Under a plastic welding press's ram, a fixed bed takes the full 4,712 N through a 10 mm aluminium tray. We need 200 a year.

From the ram's axis:
- It rests on two steel ribs, 20 mm thick, at 110 mm to front and rear. Each has M8 threads at 0 and ±200 mm across.
- Sprung trays slide in from left and right, 3 mm above the bed, and are pressed onto it 250 times an hour. Leaned on, one may arrive up to 4 mm below the bed's top.
- Tray stops and carriages leave 530 mm across, 275 mm to the front and 175 mm to the rear.
- The welding current's return sheet meets the rear face 170 mm behind the axis, on four M5 screws 85 mm apart.

Dies measure up to 400 x 300 mm and need even support. Worst case: a narrow die 200 mm long, midway between the ribs.

Even pressure under the die asks for a stiff, flat plate that trays don't wear hollow. I choose C45, 520 x 340 x 14 mm, laser cut, drilled, milled to a ramp at both ends, then ground on both faces. It is only oiled, since paint would insulate it from the tray and the return sheet.

A narrow die 200 mm long bends it over the 200 mm between the ribs: 4,712 x 200 / 4 / (200 x 14² / 6) = 36 N/mm². It sags by about 0.08 mm.

Both ends have a 15° ramp that drops 4 mm, so a tray that arrives low rides up instead of butting against the edge. The ramps take 15 mm each and leave 490 x 340 mm flat, more than the largest die.

Six M8 cap screws sit in counterbores 9 mm deep, their heads 1 mm below the surface. Four M5 threads, 14 mm deep at mid-thickness of the rear face, take the return sheet.

CAD program (CadQuery, mm):

```python
"""Anvil. A tray that is pressed down on its way in rides up the ramp at either end."""

import math
import cadquery as cq


def grid(us, vs):
    return [(u, v) for u in us for v in vs]


def both(u):
    return (-u, u)


def row(count, pitch, middle=0):
    return [middle + (k - (count - 1) / 2) * pitch for k in range(count)]


CLEAR = {3: 3.4, 4: 4.5, 5: 5.5, 6: 6.6, 8: 9, 10: 11, 12: 13.5}
ANVIL = (520, 340, 14)
ANVIL_SEAT = 5
ANVIL_RIB_Y = 110
ANVIL_SCREW_X = (-200, 0, 200)
RAMP_H, RAMP_ANGLE = 4, 15
RETURN_SCREW_X = row(4, 85)

ANVIL_SCREWS = grid(ANVIL_SCREW_X, both(ANVIL_RIB_Y))

x, t, run = ANVIL[0] / 2, ANVIL[2], RAMP_H / math.tan(math.radians(RAMP_ANGLE))

anvil = (
    cq.Workplane("XY")
    .box(*ANVIL, centered=(True, True, False))
    .edges("|Z")
    .fillet(6)
    .faces(">Z")
    .workplane(origin=(0, 0, t))
    .pushPoints(ANVIL_SCREWS)
    .cboreHole(CLEAR[8], 15, t - ANVIL_SEAT)
)

for side in both(1):
    ramp = (
        cq.Workplane("XZ")
        .polyline([(side * x, t - RAMP_H), (side * x, t), (side * (x - run), t)])
        .close()
        .extrude(ANVIL[1], both=True)
    )
    anvil = anvil.cut(ramp)

return_holes = (
    cq.Workplane("XZ", origin=(0, ANVIL[1] / 2, 0))
    .pushPoints(grid(RETURN_SCREW_X, (t / 2,)))
    .circle(5 / 2)
    .extrude(14)
)

result = anvil.cut(return_holes)
```
